There is a window in the outer side of the robot's lower leg, and it needs a cover that a fitter can take off with one key.

The window is 54 by 37 mm. Round it the leg has a recess 88 mm long, 47 mm wide and 4 mm deep, with 6 mm corner radii. Two M3 threads lie in its floor, each 8 mm from a short end and 24 mm from the same long edge. Nothing may stand out of the recess, because the leg brushes past rubble and door frames.

The cover carries no load other than knocks. It works in dry, dusty air and is seen from outside. Left and right legs mirror each other, and one part should serve both. We need four a year.

Nothing may stand proud of a 4 mm recess, and that sets the thickness. A button head M3 is 1.65 mm high. On a 2 mm sheet it ends 0.35 mm below the surface, while a 3 mm sheet would push it out.

The cover is a flat piece of 5052, cut by laser with its two 3.4 mm holes in the same run. It needs no bend, so either face can lie outward, and the same piece fits both legs.

I make it 87.2 by 46.2 mm, which leaves 0.4 mm all round for the powder coat and for lifting it out. The corners keep the 6 mm radius of the recess. The edges are broken in a vibratory trough before coating, as fingers will hold this part.

CAD program (build123d, mm):

```python
"""Shank hatch, drawn where it sits on the leg: the origin lies on the knee's axis, x runs down the leg and y toward the shin. The recess spans x 58 to 146 and y -20 to 27."""

import math
from build123d import *

CLEAR = {2.5: 2.9, 3: 3.4, 4: 4.5, 5: 5.5, 6: 6.6, 8: 9}
HEAD = {2.5: 4.5, 3: 5.5, 4: 7, 5: 8.5, 6: 10, 8: 13}
GUARD_T = 2
HATCH = (58, 146, -20, 27)
HATCH_HOLES = [(66, 4), (138, 4)]
DOWN = (Align.CENTER, Align.CENTER, Align.MAX)


def polar(radius, angle, centre=(0, 0)):
    return centre[0] + radius * math.cos(math.radians(angle)), centre[1] + radius * math.sin(math.radians(angle))


def tangents(circles):
    """For each circle (x, y, r), taken anticlockwise, the angle from its centre at which a band round them all leaves it."""
    return [math.degrees(math.atan2(b[1] - a[1], b[0] - a[0]) - math.acos((a[2] - b[2]) / math.dist(a[:2], b[:2]))) for a, b in zip(circles, circles[1:] + circles[:1])]


def around(*circles):
    """A face bounded by arcs of the circles (x, y, r) and their tangents. A negative r is a hollow corner, 0 a sharp one."""
    ways, edges = tangents(circles), []
    for k, (x, y, r) in enumerate(circles):
        after = circles[(k + 1) % len(circles)]
        sweep = math.copysign((ways[k] - ways[k - 1]) * math.copysign(1, r) % 360, r)
        if r:
            edges.append(Edge.make_three_point_arc(*(polar(r, ways[k] - sweep * f, (x, y)) for f in (1, 0.5, 0))))
        edges.append(Edge.make_line(polar(r, ways[k], (x, y)), polar(after[2], ways[k], after)))
    return Face(Wire(edges))


def rounded(*corners):
    """A polygon, taken anticlockwise, whose corners (x, y, r) are rounded."""
    circles = []
    for a, (x, y, r), b in zip(corners[-1:] + corners[:-1], corners, corners[1:] + corners[:1]):
        back, ahead = Vector(a[0] - x, a[1] - y).normalized(), Vector(b[0] - x, b[1] - y).normalized()
        centre = Vector(x, y) + (back + ahead) * (r / abs(back.cross(ahead).Z))
        circles.append((centre.X, centre.Y, math.copysign(r, ahead.cross(back).Z)))
    return around(*circles)


def oblong(x0, x1, y0, y1, r=0):
    return rounded((x0, y0, r), (x1, y0, r), (x1, y1, r), (x0, y1, r))


def pad(sketch, z0, z1, plane=Plane.XY, mode=Mode.ADD):
    """Extrudes a sketch from z0 to z1 over its plane."""
    extrude(plane.offset(z0) * sketch, amount=z1 - z0, dir=plane.z_dir, mode=mode)


def holes(plane, points, d, depth, lead_in=0):
    """Holes down from a face."""
    with Locations(plane), Locations(*points):
        Cylinder(d / 2, depth, align=DOWN, mode=Mode.SUBTRACT)
        if lead_in:
            Cone(d / 2, d / 2 + lead_in, lead_in, align=DOWN, mode=Mode.SUBTRACT)


def screw_holes(plane, points, thread, depth, sunk=0):
    """Clearance holes, counterbored by sunk."""
    holes(plane, points, CLEAR[thread], depth)
    if sunk:
        holes(plane, points, HEAD[thread] + 1, sunk)


with BuildPart() as hatch:
    pad(oblong(HATCH[0] + 0.4, HATCH[1] - 0.4, HATCH[2] + 0.4, HATCH[3] - 0.4, 6), 0, GUARD_T)
    screw_holes(Plane.XY.offset(GUARD_T), HATCH_HOLES, 3, GUARD_T)

result = hatch.part
```
